- Side cover that keeps hands and branches out of a tracked robot's wheels and springs. It must come off quickly for service.
- Datum: ground at the robot's mid-length; y forward, z up, in mm.
- Its top follows the fender's edge: (−400, 277), (−140, 361), (−72, 361), (478, 270).
- It hangs from the fender by five steel pegs with 5 mm spigots, 19 mm below that edge, at y −290, −176, −16, 138 and 292. The pegs' heads hook into J-shaped slots in the fender's lip, and come free 3 mm up, 14 mm back and then down.
- Two stays with M6 threads meet its inner face at (−80, 202) and (118, 170).
- Keep it at least 80 mm above the ground.
- Knocks, rain, road grit.
- 100 a year, half for each side of the robot.

A flat sheet does this job, and being flat it serves either side unmirrored; only the face that the pegs stand on differs. It is DC01, 1.5 mm thick, laser-cut and powder coated; at about 1.7 kg one person can unhook it from the fender, pegs and all.

The top edge follows the fender from y −355 to 391. The lower edge runs at 96 to 98 mm above the ground in the middle and rises toward both ends. Three slanted slots, 9 mm wide, are cut in the front half.

The two top corners have a 5 mm radius. The edges meet at only 57° at the front, and the soft trim on the lower edge stops about 10 mm short of both corners, so sharp ones would leave a bare steel point at shin height. The front radius takes up 9.2 mm of the lower edge, and the trim still ends on the straight.

The pegs' spigots go into 5.2 mm holes and are welded in, so the skirt hangs by itself while its screws are out. The two screw holes are 8 mm for M6. The pegs locate the sheet, and the screws need that play to find their stays.

The part in build123d (millimetres):

```python
"""Skirt, drawn flat from the brief's datum: x here is the brief's y, y is its z, and the sheet's thickness runs along z."""

import math
from build123d import *

def polar(start, length, angle):
    """The point that lies `length` from `start`, at `angle` degrees."""
    return start[0] + length * math.cos(math.radians(angle)), start[1] + length * math.sin(math.radians(angle))


def heading(a, b):
    return math.degrees(math.atan2(b[1] - a[1], b[0] - a[0]))


FENDER_T = 1.5
FENDER_LINE = [(478, 270), (-72, 361), (-140, 361), (-400, 277)]
SKIRT_Y, SKIRT_FOOT = (-360, 400), [(-309, 143), (-153, 98), (230, 96)]
SKIRT_SLOTS, SKIRT_SLOT_ANGLE = [((253, 251), 106), ((193, 251), 90), ((133, 251), 74)], 228
SKIRT_CORNER_R = 5  # on the two top corners, which the trim leaves bare
SKIRT_PEGS = (-290, -176, -16, 138, 292)
PEG_SPIGOT = 5
STAYS = [(-80, 202), (118, 170)]  # the screw holes, where the stays meet the sheet
CUT = Mode.SUBTRACT


def rod(d, z0, z1, at=((0, 0),), mode=Mode.ADD):
    with Locations(*[(x, y, (z0 + z1) / 2) for x, y in at]):
        Cylinder(d / 2, abs(z1 - z0), mode=mode)


def drill(d, z0, z1, at=((0, 0),)):
    rod(d, z0, z1, at, CUT)


def outline(points, plane=Plane.XY, corner=fillet):
    """A polygon; a third number at a point rounds or chamfers that corner."""
    with BuildSketch(plane) as sketch:
        Polygon(*[p[:2] for p in points], align=None)
        for x, y, size in (p for p in points if len(p) > 2):
            corner(sketch.vertices().sort_by_distance((x, y, 0))[0], size)
    return sketch.sketch


def prism(points, z0, z1, plane=Plane.XY, mode=Mode.ADD):
    extrude(outline(points, plane.offset(z0)), z1 - z0, dir=plane.z_dir, mode=mode)


def on_line(line, y):
    """Height and slope of a line of (y, z) points at y."""
    a, b = next(sorted(pair) for pair in zip(line, line[1:]) if min(pair)[0] <= y <= max(pair)[0])
    return a[1] + (y - a[0]) * (b[1] - a[1]) / (b[0] - a[0]), heading(a, b)


SKIRT_EDGE = [(SKIRT_Y[0], on_line(FENDER_LINE, SKIRT_Y[0])[0]), *SKIRT_FOOT, (SKIRT_Y[1], on_line(FENDER_LINE, SKIRT_Y[1])[0])]
SKIRT_HOLES = [(y, on_line(FENDER_LINE, y)[0] - 19) for y in SKIRT_PEGS]

with BuildPart() as skirt:
    rear, *foot, front = SKIRT_EDGE
    prism([(*rear, SKIRT_CORNER_R), *foot, (*front, SKIRT_CORNER_R), *FENDER_LINE[1:3]], 0, FENDER_T)
    with BuildSketch():
        for top, length in SKIRT_SLOTS:
            with Locations(polar(top, length / 2, SKIRT_SLOT_ANGLE)):
                SlotOverall(length, 9, rotation=SKIRT_SLOT_ANGLE)
    extrude(amount=FENDER_T, mode=CUT)
    drill(8, 0, FENDER_T, STAYS)
    drill(PEG_SPIGOT + 0.2, 0, FENDER_T, SKIRT_HOLES)

result = skirt.part
```
